A motor pinion turning at 23,000 rpm drives this gear, the first reduction in a wheel actuator. The ratio is 12:50.

The pinion is brass, with 12 teeth of module 0.5, 20 degrees, profile shift +0.35. Its axis is 15.5 mm away. The gear is pressed on a hardened shaft with a 4.52 mm seat, 3 mm long, and stops against a shoulder. Take that shoulder as zero: the motor pinion reaches from 0.5 mm in front of it to 3.5 mm behind. Another gear turns 0.5 mm in front, and a fixed boss lies 3.7 mm behind.

The gear carries 0.15 N m at peak and 0.32 N m when the robot's wheel takes a blow. It runs in grease, in both directions. Make 100 a year.

Fifty teeth at module 0.5 with a shift of −0.35 mesh with the pinion at exactly 15.5 mm. The tip diameter is then 25.65 mm.

The shaft's seat sets the width at 3 mm. That leaves the neighbours clear by 0.5 mm in front and 0.7 mm behind, and the pinion overlaps by 0.5 mm at both faces, so small axial shifts do not shorten the contact. In a blow the teeth carry 0.32 / 0.0125 = 26 N, which over 3 mm is some 40 to 50 MPa at the root.

Strength is therefore no issue, but the press fit is: 0.02 mm on a 4.5 mm bore stretches the steel with about 440 MPa of pressure. I take 42CrMo4, hardened to 42 HRC, and grind the bore after hardening so that teeth and seat run true. A 0.3 mm lead-in on the shoulder side starts the press straight. A plain disc suffices; lightening holes would save only a few grams.

CAD program (CadQuery, mm):

```python
"""First gear, in the actuator's coordinates: the shaft's shoulder lies at z = 9, and +z points to the front."""

import math
import cadquery as cq

LEAD_IN = 0.3
STAGES = ((0.5, 12, 50), (0.5, 12, 56), (0.6, 15, 45), (0.8, 15, 70))  # module, teeth of the pinion, teeth of the gear
SHIFT, PRESSURE_ANGLE, BACKLASH = 0.35, 20, 0.05  # pinions are shifted out, gears as much in
GEAR_Z = ((6, 9), (9.5, 12.5), (13, 17), (18, 23))
SHAFTS = {1: ("683", 3.8, 4.5), 2: ("684", 5, 6), 3: ("bush", 6.5, 7)}  # bearing, shank, seat of the gear


def polar(r, angle, about=(0, 0)):
    return about[0] + r * math.cos(math.radians(angle)), about[1] + r * math.sin(math.radians(angle))


def tip_diameter(module, teeth, shift):
    return module * (teeth + 2 + 2 * shift)


def gear_outline(module, teeth, shift):
    """Involute teeth, the first centred on +x."""
    pressure = math.radians(PRESSURE_ANGLE)
    pitch = module * teeth / 2
    base, tip = pitch * math.cos(pressure), tip_diameter(module, teeth, shift) / 2
    root = tip - 2.25 * module
    involute = lambda a: math.tan(a) - a
    thick = module * (math.pi / 2 + 2 * shift * math.tan(pressure)) - BACKLASH
    half = lambda r: math.degrees(thick / 2 / pitch + involute(pressure) - involute(math.acos(min(base / r, 1))))
    start = max(base, root)
    radii = [start + (tip - start) * k for k in (0, 0.15, 0.4, 0.7, 1)]
    outline = cq.Workplane("XY").moveTo(*polar(root, -half(start)))
    for at in (360 / teeth * k for k in range(teeth)):
        if root < start:
            outline = outline.lineTo(*polar(start, at - half(start)))
        outline = (
            outline.spline([polar(r, at - half(r)) for r in radii[1:]], includeCurrent=True)
            .threePointArc(polar(tip, at), polar(tip, at + half(tip)))
            .spline([polar(r, at + half(r)) for r in radii[-2::-1]], includeCurrent=True)
        )
        if root < start:
            outline = outline.lineTo(*polar(root, at + half(start)))
        outline = outline.threePointArc(
            polar(root, at + 180 / teeth), polar(root, at + 360 / teeth - half(start))
        )
    return outline.close()


def gear_teeth(stage):
    outline = gear_outline(*STAGES[stage][::2], -SHIFT)
    return outline.extrude(span(GEAR_Z[stage])).translate((0, 0, GEAR_Z[stage][0]))


def span(limits):
    return limits[1] - limits[0]


k = 1

gear = (
    gear_teeth(k - 1)
    .faces(">Z")
    .workplane(origin=(0, 0, 0))
    .hole(SHAFTS[k][2])
    .faces(">Z")
    .edges(cq.selectors.RadiusNthSelector(0))
    .chamfer(LEAD_IN)
)

result = gear
```
